- The moving head of a pipetting robot hangs at the left of its arm; its cable comes from the arm's right. This part carries the cable across.
- Datum, mm: right face of the head's 6 thick plate, midway between two M3 screws that come through it at z ±8; x right, y back, z up. The plate's front edge is at y −4, but for a tab 8 high at z −6.
- Cable saddle: 28 high x 10 wide, seat at x 42.5, y −2.5, held by two M3 screws at z ±10.
- A 5 mm cable bundle runs upward across the front at x 21.5 and must be tied there.
- The arm passes beneath, its top at z −37.5.
- Room: y −22 to 16.
- Load: 10 N tug on the cable in any direction, while the head travels 265 mm.
- One per machine, 300 a year.

Two threaded faces at right angles to the same axis, 42.5 mm apart, suit a plain milled block better than a folded bracket, which would need nuts. It is aluminium, anodised black, 42.5 x 15 x 28 mm.

The 28 mm height matches the saddle and leaves 23.5 mm above the arm. Each end has two blind M3 threads. Two 3.4 mm holes, 9 mm apart, pass from front to back for the cable tie.

The hardest pull is along the head's travel. The cable lies about 46 mm from the plate, and the block pries over an edge about 4 mm from the screw line. Each screw then takes 10 x 46 / (2 x 4) = 58 N, which is little for M3.

The part in build123d (millimetres):

```python
"""Cable bridge, drawn in the head's coordinates: the brief's datum lies at x 53.5, y -14, z 293."""

import math
from collections import namedtuple
from build123d import *

UP, DOWN, LEFT, RIGHT, FRONT, BACK = (0, 0, 1), (0, 0, -1), (-1, 0, 0), (1, 0, 0), (0, -1, 0), (0, 1, 0)
BOTH = (-1, 1)
CUT = Mode.SUBTRACT
STANDING = (Align.CENTER, Align.CENTER, Align.MIN)
DEPTH = 630
HEIGHT = 450
FLOOR_Z = (43, 46)
LEDGE_Z = 88
DECK_Z = 96
WALL_Y = 418
FRAME_HALF = 249
SHEET = 1.5
PILLAR_X = 236
PILLARS = [(s * PILLAR_X, y) for s in BOTH for y in (83, 245, 407, 605)] + [(x, 56) for x in (-141, 0, 141)]
CHEEK_LUGS = (120, 520)
BEZEL_LUGS = [(s * 150, 20) for s in BOTH]
CHEEK_BOSSES = [(450, 285), (450, 345)]
OPENING_HALF = 224
SILL_Z = 121
UPRIGHT_X = (OPENING_HALF + FRAME_HALF) / 2
X_BEAM_Y = (480, 490)
SBS = (127.76, 85.48)
NEST = (128.4, 86.2)
NEST_PITCH = 97.5
RAIL_Y0 = 107
RAIL_H = 10
SPINE_HALF = 5
SIDE_RAIL_W = 13
NEST_YS = [RAIL_Y0 + (k + 0.5) * NEST_PITCH for k in range(3)]
TAB_YS = [RAIL_Y0 + k * NEST_PITCH for k in range(4)]
WARE_X, SIDE_RAIL_X = SPINE_HALF + SBS[0] / 2, SPINE_HALF + NEST[0]
WARE_YS = [y - (NEST[1] - SBS[1]) / 2 for y in NEST_YS]  # two clips press the ware against the middle rail and the front tabs
CLIP_PAD = (31, 37)
CLIP_POCKET = 4.25
CLIP_Z = 3.5
CLIP_HOLE = 4
CLIP_RISE = CLIP_POCKET + NEST[0] - SBS[0]
POST, POST_PITCH = (17, 6.5), 11
Guide = namedtuple("Guide", "length width rail_h pitch hole head sink height gap block_w block_l along across thread deep")
X_GUIDE = Guide(444, 20, 17.5, 60, 6, 9.5, 8.5, 30, 4.6, 44, 92.2, 50, 32, 5, 6)
Y_GUIDE = Guide(340, 15, 10, 40, 3.5, 6, 4.5, 16, 4, 32, 58.8, 25, 25, 3, 4)
Z_GUIDE = Guide(118, 9, 6.5, 20, 3.5, 6, 3.5, 10, 2, 20, 39.9, 16, 15, 3, 3)
Motor = namedtuple("Motor", "side length pitch thread deep shaft reach pilot")
X_MOTOR, Y_MOTOR = Motor(56.4, 56, 47.14, 5.1, 5, 6.35, 21, 38.1), Motor(42.3, 34, 31, 3, 4.5, 5, 24, 22)  # NEMA 23, NEMA 17
Z_MOTOR, PUMP_MOTOR = Motor(42.3, 34, 31, 3, 4.5, 8, 100, 22), Motor(28, 32, 23, 2.5, 2.5, 5, 43, 22)  # NEMA 17, NEMA 11
Y_TRAVEL = (-264, 1)
Z_TRAVEL = (-72, 2.5)
BELT_PITCH = 2
X_TEETH = 50
Y_TEETH = 20
X_PULLEYS, X_BELT_Y, X_BELT_Z, X_RAIL_Z = (-202, 188), 468.5, 154, 197
Y_PULLEYS, Y_BELT_X, Y_BELT_Z, Y_RAIL_Z = (76, 520), -5.4, 234, 198
X_PITCH_R, Y_PITCH_R = [teeth * BELT_PITCH / math.tau for teeth in (X_TEETH, Y_TEETH)]
JAW_TOP = 0.2
JAW_SCREW_Z = -5
CAP_SCREW_Y = 7.2
CAP_T = 2
IDLER_PLATE_AT, IDLER_PITCH = (192, 150), 50
IDLER_PLATE_T = 5
ARM_X = -100.5
ARM_T = 25
ARM_Z = (177, 254)
WEB = 6
ARM_COVER_X = (-13.5, ARM_T + SHEET)
X_PLATE_Y, X_BLOCK_X = (440, 450), -33
LOOP_Y = 560
SADDLE_H = 13
SADDLE_PITCH = 20
ARM_SADDLE = (212, 210)
TIP_X, TIP_Y = -170, 383
PLATE_X = (47.5, 53.5)
PLATE_Z = (178, 330)
BRACKET_T = 6
HEAD_X = (-30, 116)
HEAD_Y = (-38, 29)
HEAD_SCREW_Z = 287
SLIDE_X, SLIDE_HALF, SLIDE_WALL, SHELF_Z, INSULATOR_Z, Z_BLOCK_Z, Z_RAIL_Z = (-25, 37.5), 15, 5.5, (313, 321), (244, 266), 293, 258
Z_SCREW_X = 25
PUMP_X = -11
FLANGE_T = 6
GLAND_T = 2.2
HEEL_TOP = 276
FLANGE_Z = INSULATOR_Z[1] + FLANGE_T
BRIDGE_X, BRIDGE_Y, BRIDGE_Z = 96, (-24, -9), 293
LEVEL_AT = (3, 283)
LEVEL_HOLES = [(-23, -34), (17, -34), (4, 34)]
SPACER = 8
BRIDGE_TIE_X = 75
HOOD_BAR_Z = 438
PIVOT = Vector(0, 422, 443)
OPEN_ANGLE = 90
HINGE_X = 201
LEAF_T = 3
LEAF_Y = (374, 406)
LEAF_Z = HOOD_BAR_Z - LEAF_T
BRACKET_X = 155.5
UV_Y = 250
UV_HALF = 144.2
HOOD = Pos(PIVOT) * Rot(X=-OPEN_ANGLE) * Pos(-PIVOT)
STRUT_X = 247
STRUT_FOOT = Vector(0, 408, 380)
STRUT_L = 365
STRUT_SLOPE = 43
STUD_RISE = 7
STRUT_WAY = Vector(0, -1, 0).rotate(Axis.X, -STRUT_SLOPE)
STRUT_HEAD = STRUT_FOOT + STRUT_WAY * STRUT_L
DISC_AT = (HOOD.inverse() * Pos(STRUT_HEAD)).position
DISC_HOLES = [Vector(24, 0).rotate(Axis.Z, a) for a in (90, 210, 330)]
MAIN_AT = (-110, 340)
STANDOFF = 10
MAIN_HOLES = [(x, s * 50) for x in (-80, 0, 80) for s in BOTH]
SUPPLY_AT = (110, 170)
FAN_AT = (90, 375)
BALLAST_AT = (-60, 200)
RING_T, TOOTHED_T = 0.8, {3: 0.4, 4: 0.5}  # ring terminals, and the serrated washers that bite through paint and anodising
FAN_HOLES = [(s * 29, s * 29) for s in BOTH]
DUCT = 110
LOOP_CLIP = (4.2, 1)
CLIP_REACH = 9
LOOP_CLIPS = [Pos(x, LOOP_Y - CLIP_REACH, z) for x, z in ((WEB / 2, ARM_Z[1]), (20, DECK_Z))]


def grid(a, b, du, dv):
    """The corners of a hole pattern du x dv about (a, b)."""
    return [(a + s * du / 2, b + t * dv / 2) for s in BOTH for t in BOTH]


def rail_holes(guide, middle):
    count = int((guide.length - 10) // guide.pitch) + 1
    return [middle + (k - (count - 1) / 2) * guide.pitch for k in range(count)]


Y_STOP = TIP_Y + Y_TRAVEL[0] - Y_GUIDE.block_l / 2
Y_RAIL_Y = Y_STOP + Y_GUIDE.length / 2
X_RUN_Z, Y_RUN_Z = X_BELT_Z + X_PITCH_R, Y_BELT_Z + Y_PITCH_R
Y_RUN_X = ARM_X + Y_BELT_X - TIP_X
PLATE_MID, SLIDE_FACE = sum(PLATE_X) / 2, SLIDE_X[1] - SLIDE_WALL
REAR_CLIPS = [Pos(s * WARE_X + sum(CLIP_PAD) / 2, y + SBS[1] / 2 + CLIP_RISE, DECK_Z + CLIP_Z) * Rot(Z=180) for s in BOTH for y in WARE_YS]
POSTS = [place * Pos(CLIP_HOLE, -POST[1] / 2, -CLIP_Z) for place in REAR_CLIPS]
CAP, BUTTON, SUNK = "ISO4762", "ISO7380", "ISO10642"
PITCH = {2.5: 0.45, 3: 0.5, 4: 0.7, 5: 0.8}
CAP_HEAD = {2.5: 4.5, 3: 5.5, 4: 7, 5: 8.5}
Screws = namedtuple("Screws", "kind d length way seats")
SCREWS = {
    "Deck screw": Screws(SUNK, 3, 16, UP, [(x, y, DECK_Z) for x, y in PILLARS]),
    "Floor screw": Screws(BUTTON, 3, 10, DOWN, [(x, y, FLOOR_Z[0]) for x, y in PILLARS]),
    "Shell screw": Screws(BUTTON, 4, 10, DOWN, [(x, y, FLOOR_Z[0]) for x, y in BEZEL_LUGS + [(s * PILLAR_X, y) for s in BOTH for y in CHEEK_LUGS]]),
    "Sill screw": Screws(CAP, 5, 25, UP, [(x, y, SILL_Z - 7.5) for x, y in ((-150, 468), (0, 434), (150, 468))]),
    "Upright screw": Screws(CAP, 5, 25, DOWN, [(x, y, DECK_Z + 10) for x, y in grid(0, 446, 2 * UPRIGHT_X, 32)]),
    "Beam screw": Screws(CAP, 5, 20, BACK, [(x, X_BEAM_Y[1], z) for x, z in grid(0, 170, 2 * UPRIGHT_X, 64) + [(x, 108.5) for x in (-120, 0, 120)]]),
    "Hinge bar screw": Screws(CAP, 5, 25, RIGHT, [(FRAME_HALF - 5, y, 427) for y in (429, 446)]),
    "Lug screw": Screws(CAP, 5, 16, LEFT, [(OPENING_HALF, y, STRUT_FOOT.Z) for y in (436, 462)]),
    "Cheek screw": Screws(CAP, 5, 25, LEFT, [(OPENING_HALF + 10, y, z) for y, z in CHEEK_BOSSES]),
    "Wall screw": Screws(BUTTON, 3, 8, FRONT, [(x, WALL_Y - TOOTHED_T[3], z) for x, z in grid(0, 362.5, 2 * UPRIGHT_X + 2, 91)]),
    "Top screw": Screws(BUTTON, 3, 8, UP, [(x, y, HEIGHT + TOOTHED_T[3]) for x, y in grid(0, 507, 330, 150)]),
    "Back screw": Screws(BUTTON, 3, 10, BACK, [(x, DEPTH, LEDGE_Z + 4) for x in (-200, 0, 200)]),
    "Rail screw": Screws(SUNK, 3, 16, UP, [(s * (SIDE_RAIL_X + SIDE_RAIL_W / 2), y, DECK_Z + RAIL_H) for s in (-1, 0, 1) for y in TAB_YS]),
    "Post screw": Screws(CAP, 3, 14, DOWN, [(post.position.X + s * POST_PITCH / 2, post.position.Y, LEDGE_Z) for post in POSTS for s in BOTH]),
    "Deck clip screw": Screws(BUTTON, 3, 8, UP, [LOOP_CLIPS[1].position + (0, 0, 2 * LOOP_CLIP[1])]),
    "Deck earth screw": Screws(CAP, 4, 8, UP, [(200, 560, DECK_Z + TOOTHED_T[4] + RING_T)]),
    "Frame earth screw": Screws(CAP, 4, 20, BACK, [(UPRIGHT_X, X_BEAM_Y[1] + TOOTHED_T[4] + RING_T, 185)]),
    "X rail screw": Screws(CAP, 5, 16, FRONT, [(x, X_BEAM_Y[0] - X_GUIDE.rail_h + X_GUIDE.sink, X_RAIL_Z) for x in rail_holes(X_GUIDE, 0)]),
    "X motor screw": Screws(CAP, 4, 12, BACK, [(x, X_BEAM_Y[1] + X_MOTOR.deep, z) for x, z in grid(X_PULLEYS[0], X_BELT_Z, X_MOTOR.pitch, X_MOTOR.pitch)]),
    "Idler plate screw": Screws(CAP, 4, 12, BACK, [(x, X_BEAM_Y[1] + IDLER_PLATE_T, z) for x, z in grid(*IDLER_PLATE_AT, IDLER_PITCH, IDLER_PITCH)]),
    "Supply screw": Screws(BUTTON, 3, 6, BACK, [(x, DEPTH, z) for x, z in grid(*SUPPLY_AT, 77, 105)]),
    "Ballast screw": Screws(BUTTON, 3, 6, BACK, [(BALLAST_AT[0] + s * 40, DEPTH, BALLAST_AT[1]) for s in BOTH]),
    "Fan screw": Screws(CAP, 4, 40, BACK, [(FAN_AT[0] + x, DEPTH, FAN_AT[1] + z) for x, z in FAN_HOLES]),
    "Duct screw": Screws(BUTTON, 4, 8, BACK, [(x, DEPTH, z) for x, z in grid(*FAN_AT, DUCT + 16, 88)]),
    "Guard screw": Screws(BUTTON, 4, 8, BACK, [(x, DEPTH, z) for x, z in ((112, 299), (220, 228), (220, 364))]),
    "Board screw": Screws(BUTTON, 3, 6, FRONT, [(MAIN_AT[0] + x, DEPTH - STANDOFF - 1.6, MAIN_AT[1] + z) for x, z in MAIN_HOLES]),
    # on the arm
    "X block screw": Screws(CAP, 5, 10, FRONT, [(x, X_PLATE_Y[1] - 5, z) for x, z in grid(X_BLOCK_X, X_RAIL_Z, X_GUIDE.along, X_GUIDE.across)]),
    "Arm screw": Screws(CAP, 5, 16, BACK, [(ARM_T / 2, X_PLATE_Y[1] - 5.5, z) for z in (185, 212)]),
    "X jaw screw": Screws(CAP, 3, 16, FRONT, [(X_BLOCK_X + s * 7.5, X_PLATE_Y[0], X_RUN_Z + JAW_SCREW_Z) for s in BOTH]),
    "X clamp screw": Screws(BUTTON, 3, 8, UP, [(X_BLOCK_X + s * 3.2, X_BELT_Y - CAP_SCREW_Y, X_RUN_Z + JAW_TOP + CAP_T) for s in BOTH]),
    "Y rail screw": Screws(CAP, 3, 12, LEFT, [(Y_GUIDE.sink - Y_GUIDE.rail_h, y, Y_RAIL_Z) for y in rail_holes(Y_GUIDE, Y_RAIL_Y)]),
    "Y motor screw": Screws(CAP, 3, 10, LEFT, [(0, y, z) for y, z in grid(Y_PULLEYS[1], Y_BELT_Z, Y_MOTOR.pitch, Y_MOTOR.pitch)]),
    "Y stop screw": Screws(CAP, 5, 10, LEFT, [(0, TIP_Y + Y_TRAVEL[1] + (Y_GUIDE.block_l + CAP_HEAD[5]) / 2, 185)]),
    "End cap screw": Screws(CAP, 3, 12, LEFT, [(-6, 76, Y_RAIL_Z + s * 10) for s in BOTH]),
    "Arm cover screw": Screws(BUTTON, 4, 8, RIGHT, [(ARM_COVER_X[1], y, 197) for y in (88, 148, 390)]),
    "Arm saddle screw": Screws(CAP, 3, 20, RIGHT, [(ARM_COVER_X[1] + SADDLE_H, ARM_SADDLE[0], ARM_SADDLE[1] + s * SADDLE_PITCH / 2) for s in BOTH]),
    "Cable clip screw": Screws(BUTTON, 3, 8, UP, [LOOP_CLIPS[0].position + (0, 0, 2 * LOOP_CLIP[1])]),
    # on the head
    "Y block screw": Screws(CAP, 3, 6, LEFT, [(PLATE_X[0] + 3.2, y, z) for y, z in grid(0, Y_RAIL_Z, Y_GUIDE.along, Y_GUIDE.across)]),
    "Y jaw screw": Screws(CAP, 3, 8, LEFT, [(PLATE_X[0] + 3.2, s * 7.5, Y_RUN_Z + JAW_SCREW_Z) for s in BOTH]),
    "Y clamp screw": Screws(BUTTON, 3, 8, UP, [(Y_RUN_X - CAP_SCREW_Y, s * 3.2, Y_RUN_Z + JAW_TOP + CAP_T) for s in BOTH]),
    "Z rail screw": Screws(CAP, 3, 8, LEFT, [(PLATE_X[0] - Z_GUIDE.rail_h + Z_GUIDE.sink, 0, z) for z in rail_holes(Z_GUIDE, Z_RAIL_Z)]),
    "Z stop screw": Screws(CAP, 3, 5, LEFT, [(PLATE_X[0], 8, Z_BLOCK_Z + Z_TRAVEL[0] - (Z_GUIDE.block_l + CAP_HEAD[3]) / 2)]),
    "Z block screw": Screws(CAP, 3, 8, LEFT, [(SLIDE_FACE, y, z) for y, z in grid(0, Z_BLOCK_Z, Z_GUIDE.across, Z_GUIDE.along)]),
    "Bracket screw": Screws(CAP, 3, 12, UP, [(PLATE_MID, s * 12, PLATE_Z[1] + BRACKET_T) for s in BOTH]),
    "Z motor screw": Screws(CAP, 3, 10, DOWN, [(x, y, PLATE_Z[1]) for x, y in grid(Z_SCREW_X, 0, Z_MOTOR.pitch, Z_MOTOR.pitch)]),
    "Z nut screw": Screws(CAP, 3, 10, UP, [(Z_SCREW_X, s * 8, SHELF_Z[1] + 3.5) for s in BOTH]),
    "Pump motor screw": Screws(CAP, 2.5, 10, DOWN, [(x, y, SHELF_Z[0]) for x, y in grid(PUMP_X, 0, PUMP_MOTOR.pitch, PUMP_MOTOR.pitch)]),
    "Insulator screw": Screws(CAP, 3, 16, RIGHT, [(SLIDE_X[1], s * 10, (INSULATOR_Z[0] + HEEL_TOP) / 2) for s in BOTH]),
    "Gland screw": Screws(CAP, 3, 16, UP, [(0, s * 7, FLANGE_Z + GLAND_T + RING_T) for s in BOTH]),
    "Level board screw": Screws(CAP, 3, 16, FRONT, [(LEVEL_AT[0] + x, -SLIDE_HALF - SPACER - 1.6, LEVEL_AT[1] + z) for x, z in LEVEL_HOLES]),
    "Bridge screw": Screws(CAP, 3, 12, LEFT, [(PLATE_X[0], -14, BRIDGE_Z + s * 8) for s in BOTH]),
    "Head saddle screw": Screws(CAP, 3, 20, RIGHT, [(BRIDGE_X + SADDLE_H, sum(BRIDGE_Y) / 2, BRIDGE_Z + s * SADDLE_PITCH / 2) for s in BOTH]),
    "Head front screw": Screws(BUTTON, 3, 8, FRONT, [(PLATE_MID, HEAD_Y[0], HEAD_SCREW_Z)]),
    "Head side screw": Screws(BUTTON, 3, 8, LEFT, [(HEAD_X[0], 22, PLATE_Z[1] + BRACKET_T / 2)]),
    # on the hood
    "Hinge screw": Screws(CAP, 4, 10, DOWN, [(x, y, LEAF_Z - 0.8) for s in BOTH for x, y in grid(s * HINGE_X, sum(LEAF_Y) / 2, 22, 19)]),
    "Lamp bracket screw": Screws(CAP, 4, 10, DOWN, [(x, y, LEAF_Z - 0.8) for s in BOTH for x, y in grid(s * BRACKET_X, sum(LEAF_Y) / 2, 36, 19)]),
    "Tray screw": Screws(BUTTON, 3, 6, DOWN, [(x, y, LEAF_Z - SHEET) for x, y in grid(0, UV_Y, 346, 24)]),
    "Lampholder screw": Screws(BUTTON, 3, 10, UP, [(s * (UV_HALF + 5), UV_Y, HOOD_BAR_Z) for s in BOTH]),
    "Disc screw": Screws(BUTTON, 4, 12, LEFT, [(STRUT_X + STUD_RISE, DISC_AT.Y + p.X, DISC_AT.Z + p.Y) for p in DISC_HOLES]),
}
MIRRORED = ("Hinge bar screw", "Lug screw", "Cheek screw", "Disc screw")  # listed for the right side, fitted on both


def facing(at, way, x=None):
    """A place whose z axis points along way."""
    return Location(Plane(at, x_dir=x, z_dir=way))


def seats(name):
    row = SCREWS[name]
    return [facing((s * x, y, z), (s * row.way[0], *row.way[1:])) for s in (BOTH if name in MIRRORED else [1]) for x, y, z in row.seats]


def around(half, middle=0):
    return middle - half, middle + half


def block(x, y, z, mode=Mode.ADD):
    with Locations((min(x), min(y), min(z))):
        Box(*[max(span) - min(span) for span in (x, y, z)], align=Align.MIN, mode=mode)


def rod(d, z0, z1, mode=Mode.ADD):
    with Locations((0, 0, z0)):
        Cylinder(d / 2, z1 - z0, align=STANDING, mode=mode)


def thread_hole(d, depth):
    rod(d, -depth, 0, CUT)
    rod(d - PITCH[d], -depth - 2 * PITCH[d], 0, CUT)


def tapped(*names, through=False):
    for name in names:
        row = SCREWS[name]
        with Locations(*seats(name)):
            thread_hole(row.d, row.length + (8 if through else 2 * PITCH[row.d]))


with BuildPart() as bridge:
    block((PLATE_X[1], BRIDGE_X), BRIDGE_Y, around(SADDLE_PITCH / 2 + 4, BRIDGE_Z))
    with Locations(*[facing((BRIDGE_TIE_X + s * 4.5, 0, BRIDGE_Z), FRONT) for s in BOTH]):
        Hole(1.7)  # for a cable tie
    tapped("Bridge screw", "Head saddle screw")

result = bridge.part
```
